A hand-pushed jib must not drift on a sloping floor. A friction plug pressed on a fixed steel plate does the braking, and this part, fixed to the jib, guides and loads it. The datum is the slew axis and the plate's top face.

- The plate is flat and 195 mm across.
- The jib's hub is 95 mm across, from 3 mm up. Its arm is 80 mm wide, from 6 to 146 mm up. Both are steel.
- Plug: 32 mm across, 30 mm long, friction factor about 0.41.
- Die spring: 31.5 mm outside, 51 mm free, 252 N/mm.
- Set screw: M36 × 1.5, 25 mm long.
- Torque: 60 N m in work, adjustable up to 110 N m for parking, from above with a key.
- Yearly need: 200.

The corner between hub and arm is free and gives two faces to weld to. A 50 mm round that touches both stands 72.5 mm from the slew axis, and its plug stays on the plate. There, 60 N m needs 2.0 kN, or 8 mm on the spring. At 15 mm it gives 3.8 kN and about 110 N m.

The part is turned from thick S355 tube, 100 mm long. It is welded on with its lower end level with the arm's underside, 6 mm above the plate, and the heights that follow are from that end. The lower bore, 32.5 mm, guides plug and spring. The M36 × 1.5 thread starts 55 mm up and runs to the top, so the screw has its full length engaged at both settings.

Above 44 mm the outside drops to 46 mm. The threaded part then stands 2 mm clear of hub and arm, and the welds stay on the thicker lower part, where they distort the thread less. That leaves 5 mm of wall round the thread.

CAD program (FreeCAD, mm):

```python
"""Brake boss. The z axis is its own, 72.5 mm from the slew axis; z = 0 is its lower end, 6 mm above the plate."""

import FreeCAD as App
import Part
from FreeCAD import Vector

FINE = 1.5
BRAKE_BOSS, BRAKE_NECK, BRAKE_GUIDE, BRAKE_THREAD = (50, 100), (46, 44), 32.5, (36, 55)  # diameters, and where neck and thread begin


def half_section(outside, inside):
    """The section of a turned piece from its outside and inside contours, each (diameter, z) with z rising."""
    points = [Vector(d / 2, 0, z) for d, z in outside + inside[::-1]]
    return Part.Face(Part.makePolygon(points + points[:1]))


def chamfered(d, z0, z1, c=0.5):
    """A plain diameter with a chamfer at each end; c is negative in a bore."""
    return [(d - 2 * c, z0), (d, z0 + abs(c)), (d, z1 - abs(c)), (d - 2 * c, z1)]


BRAKE_OUTSIDE = [*chamfered(BRAKE_BOSS[0], 0, 0)[:2], (BRAKE_BOSS[0], BRAKE_NECK[1] - 2), BRAKE_NECK, *chamfered(BRAKE_NECK[0], 0, BRAKE_BOSS[1])[2:]]
BRAKE_INSIDE = [*chamfered(BRAKE_GUIDE, 0, 0, -0.5)[:2], (BRAKE_GUIDE, BRAKE_THREAD[1] - 6), (BRAKE_THREAD[0] - 1.082 * FINE, BRAKE_THREAD[1] - 5),
                (BRAKE_THREAD[0] - 1.082 * FINE, BRAKE_THREAD[1]), BRAKE_THREAD, (BRAKE_THREAD[0], BRAKE_BOSS[1])]

boss = half_section(BRAKE_OUTSIDE, BRAKE_INSIDE).revolve(Vector(0, 0, 0), Vector(0, 0, 1), 360)

result = boss
Part.show(result)
```
